Design the level deck that the whole tail of an underwater vehicle is built on. One a year. Datum: centreline and the stern bulkhead's aft face, y aft, in mm.

The bulkhead belongs to a welded aluminium frame. Girders, 12 thick, stand over and under it at x ±166 as far as y 819, where two cross spars, one over and one under it, reach x ±350. Tabs 60 long stand on the girders at y 120 and 670, and on the spars at x ±280. The frame's ring has a ledge, 6 thick, that runs aft to y 56 at x ±548 to ±554. The deck's edge shows between two fairings, whose half width is 562 at y 31 and 301 at y 1,079.

A tunnel 240 across passes at y 259. Fin brackets sit at (±311, 560), trim rods (M8) at (±280, 114). Pod cables, 9 thick with 22 mm plugs, cross to the wings at y 799.

Thruster pods, 180 across on x ±770, are held at y 924 to 939; their domes reach forward to y 830. Each weighs 15 kg and pushes 400 N. Wing shells cover whatever carries the pods outboard. The crane lifts at 3 g. Sea water.

The wings' leading edges run from (±290, 469) to (±840, 754), their trailing edges from (±290, 1,006) to (±840, 1,081). Their shells' M6 screws pass at (±500, 699), (±440, 874) and (±585, 874). Each pod's ring has a fork that is welded over the plate's edge, between x ±622 and ±678.

M6 screws hold the tunnel's flange (four, on a circle of 300), two oil compensators (x 0, y 491, 627, 651 and 787) and the tail's end caps (x ±60 and ±190, y 1,103). M12 foam rods pass at (±270, 202) and (0, 434), the fins' cables round (0, 64), and their oil hoses round (±125, 559). The fin brackets' jig holes lie at (±302, 606) and (±346, 528).

Deck and wings could be separate, but then each wing root needs a joint just where the pod's weight bends it. I make them one plate, 12 mm 5052-H32, cut by laser to about 1,650 x 1,119.

At 3 g a pod weighs 441 N. Its arm to the spar's end is 420 mm, so the moment is 185 N m. Even if only the wing's chord carries it, 500 wide beside the cable's slot, that is 185,000 / (500 x 12² / 6) = 15 MPa.

The outline follows the fairings' skin, so the edge closes the seam between them. Outboard, the plate is cut back around each dome, and a finger runs on ahead of it to x ±825 inside the wing.

Slots take the tabs of girders and spars. Pairs of 8.5 mm holes place the fin brackets for welding. Each pod's cable dips through a slot 14 wide, with a 26 mm keyhole at its inner end for the plug.

The part in FreeCAD (millimetres):

```python
"""Tail deck. Its edge lies between the tail's fairings, and it runs on as the core of both wings.

Here y counts from the vehicle's nose: the stern bulkhead's aft face, the brief's datum, lies at y = 3341. The plate's underside lies at z = 0.
"""

import math
import FreeCAD as App
import Part
from FreeCAD import Vector

HALF_W = 560
SKIN, SEAM = 6, 2
STERN = 3335
SIDES = (1, -1)
BAND_W = 70
COVER_END = BAND_W / 2 + SEAM
RAIL_X = 160
BULKHEAD_T = 12
FRAME_T = 12
TAB_W = 60
TAB_PLAY = 0.4
LEDGE_W = 124
RIM_PROUD, RIM_DRAFT = 1.7, 0.022  # the formed fairings need draft at their rims
TAIL_Y, TAIL_L = STERN + COVER_END, 1048
TAIL_SIDE_SLOPE, TAIL_EASE = 0.29, 260
TAIL_DECK_T, TAIL_TONGUE = 12, 40
SPAR_Y = 4160
GIRDER_TABS = (120, 670)
SPAR_TAB_X = 280
TUNNEL_D = 240
STERN_TUNNEL_Y = 3600
POD_X = 770
POD_R = 90
WING_CABLE_Y = 4140
WING_SLOT = (300, 460)
WING_FOILS = [(290, 3810, 4347), (840, 4095, 4422)]  # span, leading edge, trailing edge
WING_END, FINGER_END, FINGER_Y, KEYHOLE_D = 620, 825, 4118, 26
WING_SCREWS = [(500, 4040), (440, 4215), (585, 4215)]
FIN_X, FIN_Y, FIN_EXIT, FIN_DIHEDRAL, FIN_RAKE = 170, 3950, 322, 45, 22
ACTUATOR_DEPTH = 132
JIG_HOLE = 8.5
COMPENSATORS = [(0, 3900), (0, 4060)]
CROWN_ROD_Y = 3775
TAIL_ROD_X = 270
TRIM_WELL = (280, 3455)
TAIL_FOAM_Y = 3543
CLEARANCE = {6: 6.6, 12: 13.5}
UP, AFT = Vector(0, 0, 1), Vector(0, 1, 0)


def sind(a):
    return math.sin(math.radians(a))


def cosd(a):
    return math.cos(math.radians(a))


def tail_row(y):
    eased = math.hypot(y, TAIL_EASE) - TAIL_EASE
    return y, HALF_W + RIM_PROUD - TAIL_SIDE_SLOPE * eased - RIM_DRAFT * y


def tail_plan():
    rows = [tail_row(TAIL_L * k / 16) for k in range(17)]
    half = [Vector(wide, TAIL_Y + y, 0) for y, wide in rows]
    other = [Vector(-p.x, p.y, 0) for p in half]
    right, left = Part.BSplineCurve(), Part.BSplineCurve()
    right.interpolate(half)
    left.interpolate(other[::-1])
    return Part.Face(Part.Wire([
        right.toShape(), Part.makeLine(half[-1], other[-1]),
        left.toShape(), Part.makeLine(other[0], half[0])]))


def flat(points):
    corners = [Vector(x, y, 0) for x, y in points]
    return Part.Face(Part.makePolygon(corners + corners[:1]))


def foil_edge(span, which):
    root, tip = WING_FOILS
    return root[which] + (tip[which] - root[which]) * (span - root[0]) / (tip[0] - root[0])


def lead(x):
    return x, foil_edge(x, 1)


def trail(x):
    return x, foil_edge(x, 2)


def bore(d, x, y):
    return Part.makeCylinder(d / 2, TAIL_DECK_T + 2, Vector(x, y, -1))


def window(x, y, wide, long):
    """A rectangular opening around (x, y)."""
    return Part.makeBox(wide, long, TAIL_DECK_T + 2, Vector(x - wide / 2, y - long / 2, -1))


def rounded_window(x, y, wide, long, radius):
    box = window(x, y, wide, long)
    return box.makeFillet(radius, [e for e in box.Edges if e.BoundBox.ZLength > 1])


def cable_slot(x, y, length, width):
    r = width / 2
    a = length / 2 - r
    outline = Part.Wire([
        Part.makeLine(Vector(x - a, y - r, -1), Vector(x + a, y - r, -1)),
        Part.Arc(Vector(x + a, y - r, -1), Vector(x + a + r, y, -1), Vector(x + a, y + r, -1)).toShape(),
        Part.makeLine(Vector(x + a, y + r, -1), Vector(x - a, y + r, -1)),
        Part.Arc(Vector(x - a, y + r, -1), Vector(x - a - r, y, -1), Vector(x - a, y - r, -1)).toShape()])
    return Part.Face(outline).extrude(UP * (TAIL_DECK_T + 2))


def fin_plane(side):
    """x out along the span, y aft."""
    span = Vector(side * cosd(FIN_DIHEDRAL), 0, sind(FIN_DIHEDRAL))
    return App.Placement(Vector(side * FIN_X, 0, 0), App.Rotation(span, AFT, span.cross(AFT), "XYZ"))


def bracket_frame(side):
    """The actuator bracket's seat on the deck, x along the stock as seen from above."""
    fin = fin_plane(side)
    stock = Vector(cosd(FIN_RAKE), sind(FIN_RAKE), 0)
    seat = fin.multVec(Vector(FIN_EXIT, FIN_Y, 0) - stock * ACTUATOR_DEPTH)
    way = fin.Rotation.multVec(stock)
    return App.Placement(Vector(seat.x, seat.y, 0), App.Rotation(UP, math.degrees(math.atan2(way.y, way.x))))


JIG_PINS = [Vector(15, s * 45, 0) for s in SIDES]
GIRDER_X = RAIL_X + FRAME_T / 2

tongue, front, end = HALF_W - 2 * SKIN - 3, STERN + BULKHEAD_T / 2, TAIL_Y + TAIL_L
beside_pod = POD_X - POD_R - 2
wing = [lead(300), lead(FINGER_END), (FINGER_END, FINGER_Y), (WING_END, FINGER_Y), (WING_END, 4200), (beside_pod, 4200), trail(beside_pod), trail(300)]

faces = [
    tail_plan(),
    flat([(-tongue, front), (tongue, front), (tongue, TAIL_Y + 10), (-tongue, TAIL_Y + 10)]),
    flat([(-220, end - 10), (220, end - 10), (220, end + TAIL_TONGUE), (-220, end + TAIL_TONGUE)])]
faces += [flat([(s * x, y) for x, y in wing]) for s in SIDES]
solids = [f.extrude(UP * TAIL_DECK_T) for f in faces]
plate = solids[0].multiFuse(solids[1:]).removeSplitter()

# Room for the ring's ledge at each flank
near, far, outer = STERN + LEDGE_W / 2 + 2, STERN - 20, HALF_W - SKIN + 1
openings = [window(s * (tongue + outer) / 2, (near + far) / 2, outer - tongue, near - far) for s in SIDES]

openings.append(bore(TUNNEL_D + 1, 0, STERN_TUNNEL_Y))
windows = [(0, 3405, 270, 90)] + [(s * 125, 3900, 52, 120) for s in SIDES]
openings += [rounded_window(x, y, wide, long, 25) for x, y, wide, long in windows]
openings += [window(s * GIRDER_X, front + y, FRAME_T + TAB_PLAY, TAB_W + TAB_PLAY) for s in SIDES for y in GIRDER_TABS]
openings += [window(s * SPAR_TAB_X, SPAR_Y + FRAME_T / 2, TAB_W + TAB_PLAY, FRAME_T + TAB_PLAY) for s in SIDES]
plate = plate.cut(openings)

# the pod's cable dips under the fairing's edge
plate = plate.cut([cable_slot(s * sum(WING_SLOT) / 2, WING_CABLE_Y, WING_SLOT[1] - WING_SLOT[0], 14) for s in SIDES])
# its plug passes here
plate = plate.cut([bore(KEYHOLE_D, s * (WING_SLOT[0] + KEYHOLE_D / 2 - 2), WING_CABLE_Y - 5) for s in SIDES])

holes = []
for s in SIDES:
    for pin in JIG_PINS:
        p = bracket_frame(s).multVec(pin)
        holes.append(bore(JIG_HOLE, p.x, p.y))

TUNNEL_SCREWS = [(150 * cosd(a), STERN_TUNNEL_Y + 150 * sind(a)) for a in (45, 135, 225, 315)]
COMPENSATOR_SCREWS = [(x, y + s * 68) for x, y in COMPENSATORS for s in SIDES]
TAIL_CAP_SCREWS = [(s * x, end + 24) for s in SIDES for x in (60, 190)]
holes += [bore(6, x, y) for x, y in TUNNEL_SCREWS + COMPENSATOR_SCREWS + TAIL_CAP_SCREWS]
holes += [bore(8, s * TRIM_WELL[0], TRIM_WELL[1]) for s in SIDES]
holes += [bore(CLEARANCE[6], s * x, y) for s in SIDES for x, y in WING_SCREWS]
holes += [bore(CLEARANCE[12], x, y) for x, y in [(TAIL_ROD_X, TAIL_FOAM_Y), (-TAIL_ROD_X, TAIL_FOAM_Y), (0, CROWN_ROD_Y)]]

result = plate.cut(holes).removeSplitter()
Part.show(result)
```
